Enclosure for a 400 V power module, V-0, 20,000 a year. Datum: centre of the base, heights from the heat sink.

- Base top at 7.5 mm, with a bed 1 mm higher, 64.6 x 45.6 mm plus a small lobe at each end.
- Inside: clamp plate 63.5 x 44.6 mm, top at 41.6 mm; screw heads up to 45.5 mm.
- Live posts, 13.5 mm across, at x = ±18 mm, up to 54 mm.
- A bar, 19 mm wide, top at 26.5 mm, leaves at x = -45.5 mm; from x = -47.6 mm inward its top bends down on a 10 mm radius. It is in place first; another part closes the gap below it.
- Mounting screws at x = ±40, y = ±19 mm, with 11 mm washers.
- Tabs, 2.8 x 0.8 mm, at x = 40.5, y = ±3.5 and ±7.9 mm, up to 42 mm. Two plugs, feet 6 x 9.2 mm, go over them; each has a key, 2 mm wide, reaching 4.8 mm toward the posts, 1.5 mm off its centre toward y = 0.
- Gel fills to 30.5 mm, through the tabs' openings; resin then seals them.

I mould it in PBT-GF30 V0 with 2 mm walls. Round the sockets they thin to between 1.4 and 1 mm, so the grade must be rated V-0 at 1 mm or less. The room is 65 x 46 mm at the rim, so the base's bed locates it with 0.2 mm of play. With 0.6° of draft about 0.3 mm still remains beside the clamp plate. The roof's inside is at 46.5 mm, 1 mm above the highest screw head.

The body is 69 mm long, which just leaves room for the 11 mm washers. Only a nose and a tower, 24 mm wide, run on between the mounting screws, for bar and plugs.

The bar's slot is open to the rim: the housing drops over the bar, and the mould needs no side core. Funnels narrow from 18.2 to 14.5 mm and lead the posts through the roof.

The tower's two sockets are 7.5 mm deep, with mirrored key recesses. A window with a 45° lead-in guides each pair of tabs. A 1.5 mm well in each floor starts at 30.5 mm, so resin can be poured on the cured gel.

CAD program (CadQuery, mm):

```python
"""Housing. z = 0 is its rim, on the base's top, 7.5 mm above the heat sink."""

from math import copysign, cos, radians, sin, tan
import cadquery as cq

DRAFT = 0.6
PLAY = 0.2
BOND = 0.15  # epoxy line at each side of the bar
SEAM = 0.4  # room for the scatter of bent and stacked pieces
BASE_W = 50
BASE_T = 7.5
BED_H = 1
STACK_PITCH = 36
STACKS = (-STACK_PITCH / 2, STACK_PITCH / 2)
CERAMIC_T = 1
BAR_TOP = 26.5
BAR_T = 5
BAR_SKIM = 0.1
NECK_W = 19
RISER_X, RISER_ANGLE, BAR_BEND, SHOULDER_ANGLE = -32, 60, 5, 9
CASE_L, CASE_TOP, CASE_CHAMFER, CASE_R = 69, 48.5, 2, 1
END_X, END_W, NOSE_BLEND, TOWER_BLEND, TOWER_TOP = 45.5, 24, 5, 3, 39.5
WALL = 2
POST_HOLE = 14.5
FUNNEL_D, FUNNEL_H = 18.2, 1.5  # leads each post into its hole
SOCKET_DEPTH, SOCKET_FLOOR, SOCKET_WALL, LEAD_IN = 7.5, 3, 1.2, 1
SEAL_L, SEAL_W, SEAL_H = 5, 8, 1.5  # a well of resin in each socket's floor
TAB_W = 2.8
TAB_T = 0.8
TAB_X = 40.5
TAB_PITCH = 4.4
PLUG_Y = 5.7
PLUG_L = 5.6
FOOT_L = 6
FOOT_W = 9.2
KEY_L = 2
KEY_W = 2
KEY_Y = 1.5  # each key lies toward the module's middle, so a plug enters its own socket only
PLUGS = (-PLUG_Y, PLUG_Y)
BED_Z = BASE_T + BED_H
BAR_Z = BED_Z + CERAMIC_T
PAD_T = BAR_T - 2 * BAR_SKIM
CELL_Z = BAR_Z + PAD_T
SOCKET_Z = TOWER_TOP - SOCKET_DEPTH
BEND_SPAN = 2 * BAR_BEND + BAR_T
RISER_L = (BAR_TOP - CELL_Z - BAR_SKIM - BEND_SPAN * (1 - cos(radians(RISER_ANGLE)))) / sin(radians(RISER_ANGLE))
CREST_X = RISER_X - BEND_SPAN * sin(radians(RISER_ANGLE)) - RISER_L * cos(radians(RISER_ANGLE))
UPPER_BEND = cq.Vector(CREST_X, 0, BAR_TOP - BAR_T - BAR_BEND)


def case_plan(inset, way, blend):
    """Outline of the body with its nose (way = -1) or gate tower (way = 1), blended where they meet."""
    half, end = CASE_L / 2 - inset, END_X - inset
    wide, narrow = BASE_W / 2 - inset, END_W / 2 - inset
    points = [
        (-half, -wide), (half, -wide), (half, -narrow), (end, -narrow),
        (end, narrow), (half, narrow), (half, wide), (-half, wide),
    ]
    outline = cq.Wire.makePolygon([cq.Vector(way * x, way * y, 0) for x, y in points], close=True)
    inner_corners = cq.selectors.BoxSelector(
        (way * half - 1, -narrow - 1, -1), (way * half + 1, narrow + 1, 1)
    )
    return cq.Sketch().face(outline).vertices(inner_corners).fillet(blend + inset).reset()


def flared_block(length, width, height, taper):
    """A block on the XY plane whose four sides lean outward by taper."""
    spread = 2 * height * tan(radians(taper))
    return (
        cq.Workplane("XY")
        .rect(length, width)
        .workplane(offset=height)
        .rect(length + spread, width + spread)
        .loft(ruled=True)
    )


def housing_form(inset=0):
    """The housing as a solid, from its rim; with inset = WALL, the room in it."""
    corner = CASE_R - inset / 4

    def tapered(way, top, blend):
        plan = case_plan(inset, way, blend).vertices("<X or >X or <Y or >Y").fillet(corner).reset()
        return cq.Workplane("XY").placeSketch(plan).extrude(top - BASE_T - inset, taper=DRAFT)

    # body with nose, then gate tower
    body = tapered(-1, CASE_TOP, NOSE_BLEND).intersect(roof_form(inset))
    return body.union(tapered(1, TOWER_TOP, TOWER_BLEND))


def roof_form(inset):
    """Body and nose with square corners, so that the roof's chamfers meet in mitres."""
    lean = (CASE_TOP - BASE_T) * tan(radians(DRAFT))
    return (
        cq.Workplane("XY")
        .placeSketch(case_plan(inset, -1, NOSE_BLEND))
        .extrude(CASE_TOP - BASE_T - inset)
        .faces(">Z")
        .edges()
        .chamfer(CASE_CHAMFER + lean - 0.75 * inset)
    )


def seal_well():
    return (
        cq.Workplane("XY")
        .box(SEAL_L, SEAL_W, SEAL_H, centered=(True, True, False))
        .edges("|Z")
        .fillet(CASE_R)
    )


def plug_sockets():
    key_l = PLUG_L / 2 + KEY_L + PLAY
    foot = flared_block(FOOT_L + 2 * PLAY, FOOT_W + 2 * PLAY, SOCKET_DEPTH, DRAFT)
    key = flared_block(key_l, KEY_W + 2 * PLAY, SOCKET_DEPTH, DRAFT)
    sockets = cq.Workplane("XY")
    for y in PLUGS:
        sockets = (
            sockets.union(foot.translate((TAB_X, y, SOCKET_Z - BASE_T)))
            .union(key.translate((TAB_X - key_l / 2, y - copysign(KEY_Y, y), SOCKET_Z - BASE_T)))
            .union(seal_well().translate((TAB_X, y, SOCKET_Z - SEAL_H - BASE_T)))
        )
    return sockets


def tab_windows():
    """A funnel leads each pair of tabs through its socket's floor; the gel goes in between the two."""
    length, width = TAB_W + 2 * PLAY, TAB_PITCH + TAB_T + 2 * PLAY
    funnel = flared_block(length + 2 * LEAD_IN, width + 2 * LEAD_IN, LEAD_IN, -45)
    window = funnel.union(
        cq.Workplane("XY", origin=(0, 0, LEAD_IN))
        .rect(length, width)
        .extrude(SOCKET_FLOOR - SEAL_H - LEAD_IN)
    )
    windows = cq.Workplane("XY")
    for y in PLUGS:
        windows = windows.union(window.translate((TAB_X, y, SOCKET_Z - SOCKET_FLOOR - BASE_T)))
    return windows


def bar_slot():
    """The opening in the nose: its top slopes with the bar's bend, and another part shuts the rest, below the bar."""
    high, half, slope = BAR_TOP - BASE_T + SEAM, NECK_W / 2 + BOND, radians(2 * SHOULDER_ANGLE)
    foot = half + high * tan(radians(DRAFT))
    slot = (
        cq.Workplane("YZ", origin=(-END_X, 0, 0))
        .polyline([(-foot, 0), (foot, 0), (half, high), (-half, high)])
        .close()
        .extrude(WALL + CASE_R + PLAY)
    )
    bend = cq.Plane(
        origin=UPPER_BEND - cq.Vector(0, 0, BASE_T),
        xDir=(cos(slope), 0, -sin(slope)),
        normal=(sin(slope), 0, cos(slope)),
    )
    above = (
        cq.Workplane(bend)
        .workplane(offset=BAR_BEND + BAR_T + SEAM)
        .rect(BASE_W, BASE_W)
        .extrude(BASE_W)
    )
    return slot.cut(above)


def housing_room():
    floor, inner = SOCKET_Z - SOCKET_FLOOR - BASE_T, TAB_X - PLUG_L / 2 - KEY_L - SOCKET_WALL
    # the sockets hang into the tower
    sockets = flared_block(END_W, BASE_W, SOCKET_DEPTH + SOCKET_FLOOR, DRAFT)
    room = (
        housing_form(WALL)
        .cut(sockets.translate((inner + END_W / 2, 0, floor)))
        .union(tab_windows())
    )
    for x in STACKS:  # a funnel round each post
        base = cq.Vector(x, 0, CASE_TOP - WALL - BASE_T - FUNNEL_H)
        collar = cq.Workplane("XY", origin=base).circle(FUNNEL_D / 2 + CASE_R).extrude(FUNNEL_H)
        funnel = cq.Solid.makeCone(FUNNEL_D / 2, POST_HOLE / 2, FUNNEL_H, base)
        room = room.cut(collar).union(cq.Workplane(obj=funnel))
    return room


post_holes = (
    cq.Workplane("XY")
    .pushPoints([(x, 0) for x in STACKS])
    .circle(POST_HOLE / 2)
    .extrude(CASE_TOP)
)

result = (
    housing_form()
    .cut(housing_room())
    .cut(plug_sockets())
    .cut(bar_slot())
    .cut(post_holes)
)
```
